At each end of a linear axis, something soft has to stop a loaded carriage that overruns its switch.
- Energy: 15.5 kg at 0.5 m/s, about 1.9 J. It must also take a stalled drive pushing with 184 N.
- It sits in a notch in the top edge of a 9 mm end plate: 26 mm wide, floor at height 38.5, plate top at 45, lower corners rounded 1.6 mm. The notch runs on 3.5 mm into the block behind.
- The notch's side walls have grooves 1.5 mm deep and 3.2 mm high, centred at height 40.1. They start at the plate's rear face, run 7 mm forward and are closed by the block.
- The carriage's end cap arrives square to the plate. Its face is flat, but above height 41 it is recessed for screws on both sides: there the middle 15.5 mm meets the bumper first, then two screw heads 1 mm further back. It may touch the plate once the energy is spent.
- Room: 5 mm in front of the plate, and up to height 50.
- 1,000 a year, indoors, no tools for fitting.

Stopping 1.9 J within 4 mm means a mean force of about 475 N, and about 660 N if the drive is still pushing with 184 N. That calls for an elastic block rather than a hard stop. I mould it in TPU and let it stand out 4 mm. Those 4 mm are 24% of its length. If the force climbs evenly it ends near 1,320 N, or about 9.1 MPa on the 145 mm² beside the pockets. That takes a grade of 90 to 95 Shore A; a much softer one would let the cap strike the plate with energy left. A first piece has to be pressed by 4 mm to confirm the grade: it must take up at least 2.6 J. After that the cap lands on the plate, so the bumper can't be crushed further.

The body is 16.5 mm long, 26 mm wide and 7 mm high, and fills the notch in both plate and block. A rib on each side slides into the groove from behind; once the block is on, it can't come out.

The mould parts at the ribs' middle, the widest line, and the sides draw in by 1° above and below it. Three pockets from below, each 9 x 3.5 mm and 3.5 mm deep, bring the walls to about 3.5 to 3.9 mm, so that the piece cools evenly. At the ribs the side walls are about 5.4 mm thick; a slight sink there stays hidden in the grooves. The lower edges are rounded to clear the notch's corners.

The part in build123d (millimetres):

```python
"""Bumper."""

import math
from build123d import *

DRAFT, ROOT_R = 1, 0.7  # mouldings: draft, and the radius of inside corners
SIZE = 45
PLATE_T = 9
NOTCH_R = 1.6
BUMPER_W, BUMPER_OUT, BUMPER_IN, BUMPER_Z, BUMPER_PROUD = 26, 4, 12.5, 38.5, 0.5
RIB_W, RIB_L, RIB_Z = 29, 7, BUMPER_Z + NOTCH_R  # side ribs, in blind grooves of the end plate that the housing closes
BUMPER_CORE, BUMPER_WALL, BUMPER_CORE_DEPTH = (9, 3.5), 3.9, 3.5


def rib_section():
    with BuildSketch() as ribs:
        with Locations((0, RIB_Z)):
            SlotOverall(RIB_W, 2 * NOTCH_R)
    return ribs.sketch


def core_pin(plane, w, h, r, depth):
    """A drafted pocket of a moulding, with its floor's edges rounded."""
    less = depth * math.tan(math.radians(DRAFT))
    with BuildPart() as pin:
        with BuildSketch(plane):
            RectangleRounded(w, h, r)
        with BuildSketch(plane.offset(depth)):
            RectangleRounded(w - 2 * less, h - 2 * less, r - less)
        loft(ruled=True)
        fillet(pin.edges().group_by(Axis(plane.origin, plane.z_dir))[-1], ROOT_R)
    return pin.part


def bumper_cores():
    with BuildPart() as cores:
        with Locations(((BUMPER_IN - BUMPER_OUT) / 2, 0, BUMPER_Z)):
            with GridLocations(0, BUMPER_CORE[1] + BUMPER_WALL, 1, 3):
                add(core_pin(Plane.XY, *BUMPER_CORE, 1.2, BUMPER_CORE_DEPTH))
    return cores.part


def bumper_body():
    """Widest at the ribs' middle, where its mould parts."""
    with BuildPart() as body:
        with BuildSketch(Plane.XY.offset(RIB_Z)) as plan:
            with Locations(((BUMPER_IN - BUMPER_OUT) / 2, 0)):
                RectangleRounded(BUMPER_IN + BUMPER_OUT, BUMPER_W, 0.5)
        extrude(plan.sketch, amount=SIZE + BUMPER_PROUD - RIB_Z, taper=DRAFT)
        extrude(plan.sketch, amount=BUMPER_Z - RIB_Z, taper=DRAFT)
        # the lower edges clear the notch's round corners
        with BuildSketch(Plane.YZ):
            with Locations((0, BUMPER_Z + SIZE / 2)):
                RectangleRounded(BUMPER_W + 0.1, SIZE, NOTCH_R + 0.1)
        extrude(amount=SIZE, both=True, mode=Mode.INTERSECT)
        extrude(Plane.YZ.offset(PLATE_T) * rib_section(), amount=-RIB_L)
    return body.part


with BuildPart() as bumper:
    add(bumper_body())
    add(bumper_cores(), mode=Mode.SUBTRACT)

result = bumper.part
```
